This is the shell of a conveyor roller. The same shell serves at the driven end and the idle end, so 400 a year are needed.

A belt 570 mm wide and 4 mm thick wraps half round it. The belt then slides over a flat bed whose top is 26.5 mm above the roller's axis, and the roller's crest must be level with that bed. The side rails' inner faces are 590 mm apart, and the bearings sit outside the rails, up to 360 mm from the roller's middle. Hubs, turned to suit your bore, fill the last 20 mm at each end and are welded in.

Expect up to 1,800 N of belt pull across the roller and 20 N m of drive torque, 30 N m at peak. The belt must stay centred without side flanges. It runs at about 13 rpm among damp peat.

Bed height fixes the diameter at 53 mm; wall, length and the means of tracking are left to choose. I use 304 tube with a 2 mm wall, because the shell is welded to its hubs and runs in wet peat.

With 1,800 N spread over the belt's width, the middle sees 900 × (360 − 142.5) / 3,940 mm³ = 50 MPa, which 304 carries easily. At 580 mm long, the shell reaches 5 mm past the belt on each side and clears each rail by 5 mm.

To keep the belt centred, the last 80 mm at each end taper by 0.3 mm on the radius, and the 420 mm between stay cylindrical. So the lathe only faces the ends and cuts two shallow tapers, and the stock surface serves in the middle.

The model, in CadQuery:

```python
"""Roller tube. Crowned toward both ends, so that the belt tracks."""

import cadquery as cq

ROLLER_D, ROLLER_WALL, ROLLER_LONG, CROWN, CROWN_LONG = 53, 2, 580, 0.3, 80

r, z = ROLLER_D / 2, ROLLER_LONG / 2

result = (
    cq.Workplane("XZ")
    .polyline([(r - ROLLER_WALL, -z), (r - CROWN, -z), (r, CROWN_LONG - z), (r, z - CROWN_LONG), (r - CROWN, z), (r - ROLLER_WALL, z)])
    .close()
    .revolve(360, (0, 0, 0), (0, 1, 0))
)
```
